- Job: carry and turn the torch rotor round a pipe that enters from the side through a 132 mm slot. Inner radius at least 85 mm.
- Datum: pipe axis and the rotor plate's rear face; depths run backward from it.
- Rotor plate: M4 screws on radius 93 at -30, 30, 90, 150 and 210°; 5 mm dowels on radius 92 at 60 and 180°. The slot points to -90°.
- Cover: hole of radius 99.5, down to the front thrust liner at depth 9.0. Rear liner at depth 19.0.
- Guides: eleven fixed bearings, 13 mm across, on radius 95.5, 22° apart, depth 13.75 to 18.75.
- Drive: two 20-tooth pinions, module 1.5, 20° pressure angle, on radius 123 and 85° apart. Either may carry all the torque: 30 N m rated, 60 peak.
- Warm-up of 35 K; grease, no seal.
- 120 a year.

Pinions on radius 123 fix 144 teeth. At 60 N m one pinion pushes with 60 / 0.108 = 556 N, so I use quenched and tempered 42CrMo4. The teeth end 38.75° each side of the slot's middle. That gap of 77.5° is three teeth less than the pinions' spacing, so one always drives.

An open ring springs when it is cut. It is therefore turned and hobbed whole with stock left on, then slit; only after that is the track milled and are the running faces ground.

The track is 13.16 mm wide, 0.08 mm of play a side for pin position and warm-up, and 5.75 mm deep, which clears the bearings' ends by 0.5 mm. It leaves about 4 mm of rim under the teeth and 4 mm inside. Its mouths flare by 1 mm over 8°, so that each bearing is led in instead of striking an edge. The gear body is 9.9 mm thick between liners 10 mm apart, and a hub of radius 99 reaches out to the rotor.

The model, in build123d:

```python
"""Ring gear, as finished. Z runs forward along the pipe's axis from the rotor plate's front face, 8 mm in front of the brief's datum: a depth d lies at Z = -8 - d.

Stock is left on the hub and on both running faces until the ring has been opened; here it is 0.
"""

import math
from build123d import *

PZ = (0, 0, 1)
NZ = (0, 0, -1)
DOWN, UP = (Align.CENTER, Align.CENTER, Align.MAX), (Align.CENTER, Align.CENTER, Align.MIN)
CUT = Mode.SUBTRACT


def polar(radius, angle):
    return radius * math.cos(math.radians(angle)), radius * math.sin(math.radians(angle))


def level(points, z):
    return [(x, y, z) for x, y in points]


PITCH = {2.5: 0.45, 3: 0.5, 4: 0.7, 5: 0.8, 6: 1}
LEAD_IN = 0.4
TIGHT = -0.02
THROAT_R, SLOT = 85, 132
SPLIT = -16
BACK = -36
MODULE, BACKLASH = 1.5, 0.08
RING_TEETH = 144
GEAR_BACK = -27
RING_GAP = 15.5 * 360 / RING_TEETH  # each side of the slot's middle: the ring ends between two teeth
RING_HUB_R = 99
RING_PLAY = 0.1
LINER = 1
RING_FRONT = SPLIT - LINER - RING_PLAY
TRACK_R, TRACK_WIDTH, TRACK_FLOOR = 95.5, 13.16, GEAR_BACK + 5.75  # 0.08 a side: 0.035 for the pins' places and the track's size, 0.04 for a warm-up of 35 K
TRACK_WALLS, FLARE, FLARE_ANGLE = (TRACK_R - TRACK_WIDTH / 2, TRACK_R + TRACK_WIDTH / 2), 1, 8


def pitch_radius(teeth):
    return MODULE * teeth / 2


ROTOR_R = 150
ROTOR_THICK = 8
ROTOR_SCREWS = [polar(93, -30 + 60 * k) for k in range(5)]
ROTOR_DOWELS = [polar(92, 60), polar(92, 180)]


def at(points, way=PZ):
    return [Location(Plane(p, z_dir=way)) for p in points]


def drilled(points, way, d, depth):
    with Locations(*at(points, way)):
        Cylinder(d / 2, depth, align=DOWN, mode=CUT)


def coned(points, way, d, mouth):
    with Locations(*at(points, way)):
        Cone(d / 2, mouth / 2, (mouth - d) / 2, align=DOWN, mode=CUT)


def reamed(points, way, d, depth, blind=False):
    """A seat with a lead-in; a blind one is drilled on past the reamer's end."""
    drilled(points, way, d, depth)
    coned(points, way, d, d + 2 * LEAD_IN)
    if blind:
        drilled(points, way, d - 0.2, depth + 1)


def tapped(points, way, d, depth, blind=True):
    drilled(points, way, d, depth)
    if blind:
        drilled(points, way, d - PITCH[d], depth + 2 * PITCH[d])


def block(xs, ys, zs, mode=Mode.ADD):
    with Locations((sum(xs) / 2, sum(ys) / 2, sum(zs) / 2)):
        Box(abs(xs[1] - xs[0]), abs(ys[1] - ys[0]), abs(zs[1] - zs[0]), mode=mode)


def corner(sketch, x, y):
    return sketch.vertices().sort_by_distance((x, y, 0))[0]


def outline(points, plane=Plane.XY):
    """A closed outline; a third number rounds that corner."""
    with BuildSketch(plane) as sketch:
        Polygon(*[p[:2] for p in points], align=None)
        for x, y, radius in [p for p in points if len(p) == 3]:
            fillet(corner(sketch, x, y), radius)
    return sketch.sketch


def gear_outline(teeth, z):
    """Involute teeth of 20 degrees, the first on +X."""
    pitch = pitch_radius(teeth)
    base, tip, root = pitch * math.cos(math.radians(20)), pitch + MODULE, pitch - 1.25 * MODULE
    involute = lambda r: math.tan(a := math.acos(min(base / r, 1))) - a
    half = lambda r: math.degrees((math.pi / 2 - BACKLASH / MODULE) / teeth + involute(pitch) - involute(r))
    spot = lambda r, a: (*polar(r, a), z)
    flank, edges = [max(base, root), pitch, tip], []
    for k in range(teeth):
        mid, step = 360 * k / teeth, 360 / teeth
        for way in (-1, 1):
            edges.append(Edge.make_three_point_arc(*[spot(r, mid + way * half(r)) for r in flank]))
            if base > root:
                edges.append(Edge.make_line(spot(root, mid + way * half(root)), spot(base, mid + way * half(base))))
        edges.append(Edge.make_three_point_arc(*[spot(tip, mid + way * half(tip)) for way in (-1, 0, 1)]))
        edges.append(Edge.make_three_point_arc(spot(root, mid + half(root)), spot(root, mid + step / 2), spot(root, mid + step - half(root))))
    return Face(Wire(edges))


def track_mouth(side):
    """The flare where the slot cuts the ring's track: it picks up each guide bearing in turn."""
    (inner, outer), ends = TRACK_WALLS, [math.degrees(math.asin(SLOT / 2 / r)) - 90 for r in TRACK_WALLS]
    wedge = [polar(inner, ends[0] + FLARE_ANGLE), polar(inner - FLARE, ends[0] - 1), polar(outer + FLARE, ends[1] - 1), polar(outer, ends[1] + FLARE_ANGLE)]
    return [(side * x, y) for x, y in wedge]


stock = 0

back, front = GEAR_BACK - stock, RING_FRONT + stock
with BuildPart() as ring:
    extrude(gear_outline(RING_TEETH, back), amount=front - back, dir=PZ)
    with Locations((0, 0, front)):
        Cylinder(RING_HUB_R + stock, -ROTOR_THICK - front, align=UP)
    drilled([(0, 0, 0)], PZ, 2 * THROAT_R, -BACK)
    with BuildSketch(Plane.XY.offset(TRACK_FLOOR)):  # the track of the guide bearings
        Circle(TRACK_WALLS[1])
        Circle(TRACK_WALLS[0], mode=CUT)
    extrude(amount=back - TRACK_FLOOR, mode=CUT)
    for side in (1, -1):
        extrude(outline(track_mouth(side), Plane.XY.offset(back)), amount=TRACK_FLOOR - back, dir=PZ, mode=CUT)
    block((-SLOT / 2, SLOT / 2), (-ROTOR_R, 0), (BACK, 0), CUT)
    extrude(outline([(0, 0), polar(2 * ROTOR_R, -90 - RING_GAP), polar(2 * ROTOR_R, RING_GAP - 90)]), amount=-BACK, dir=NZ, mode=CUT)
    tapped(level(ROTOR_SCREWS, -ROTOR_THICK), PZ, 4, 15, blind=False)
    reamed(level(ROTOR_DOWELS, -ROTOR_THICK), PZ, 5 + TIGHT, 6, blind=True)

result = ring.part
```
